A grease pump needs a bottom plate that closes its gear chamber against 4.0 MPa and lets grease in through a filter; 8,000 a year are built, and the plate works submerged. From the centre of the face towards the gears, a 4 mm wide suction channel ends at (-2.16, -5.42), a 4 mm pin stands 0.6 mm proud at (-7.70, -3.59), and a 3.96 mm shaft ends on the axis. Below, a 22 x 1 mm filter disc with 19 mm of open gauze lies on a 41 mm guard, and four M4 screws on a 15 mm radius at 55, 175, 235 and 355° clamp the stack, whose gears have only 0.03 mm of face clearance.

Stiffness comes first, because bending would open the 0.03 mm clearance. The plate is 12.5 mm thick, with 8.5 mm left over the sump. Taking 4.0 MPa over the whole screw circle and 120 GPa for sintered steel, it bends about 0.002 mm; with 4 mm left it would bend 0.018 mm.

Pressing forms the steps: a 22.2 mm seat for the filter's rim and a 19 mm sump, 4 mm deep, that uses all the gauze. The gear face is ground.

The 4.5 mm inlet still opens the channel's full width if the plate shifts 0.25 mm in its screw holes. A pocket 1.2 mm deep keeps the pin from holding the plate off. A 3 mm hole on the axis vents the shaft's end, where 4.0 MPa would push with 49 N.

CAD program (FreeCAD, mm):

```python
"""Suction plate. Its origin is the centre of the face towards the filter; the face towards the gears is at z = 12.5."""

import math

import FreeCAD as App
import Part
from FreeCAD import Vector


def polar(radius, angle):
    return Vector(radius * math.cos(math.radians(angle)), radius * math.sin(math.radians(angle)), 0)


SCREW_HOLE = 4.5  # for M4
FINE_STOCK = 0.1
PUMP_D = 41
SUCTION_T = 12.5
MODULE = 0.5
TEETH = 17
IDLER_ANGLE = 205
CENTRES = MODULE * TEETH
IDLER, MESH = polar(CENTRES, IDLER_ANGLE), polar(CENTRES / 2, IDLER_ANGLE)
INLET = MESH + polar(4, IDLER_ANGLE + 90)
PUMP_SCREWS = [polar(15, IDLER_ANGLE + a) for a in (30, 150, 210, 330)]
PIN_D = 4
CHANNEL_W = 4
PIN_POCKET = 1.2
SUMP_D, SUMP_DEPTH, GAUZE_D, GAUZE_T = 19, 4, 22, 1


def gauze_seat():
    return Part.makeCylinder(GAUZE_D / 2 + 0.1, GAUZE_T)


def pin_pocket():
    """The stub pin ends in it, so that it carries the whole gear and cannot hold the plate off."""
    base = IDLER + Vector(0, 0, SUCTION_T - PIN_POCKET)
    return Part.makeCylinder(PIN_D / 2 + 0.2, PIN_POCKET + FINE_STOCK, base)


plate = Part.makeCylinder(PUMP_D / 2, SUCTION_T)
for screw in PUMP_SCREWS:
    plate = plate.cut(Part.makeCylinder(SCREW_HOLE / 2, SUCTION_T, screw))
plate = plate.cut(Part.makeCylinder(CHANNEL_W / 2 + 0.25, SUCTION_T, INLET))
plate = plate.cut(Part.makeCylinder(1.5, SUCTION_T))  # keeps pressure off the shaft's end
plate = plate.cut(Part.makeCylinder(SUMP_D / 2, SUMP_DEPTH))
plate = plate.cut(gauze_seat())
plate = plate.cut(pin_pocket())

result = plate.removeSplitter()
Part.show(result)
```
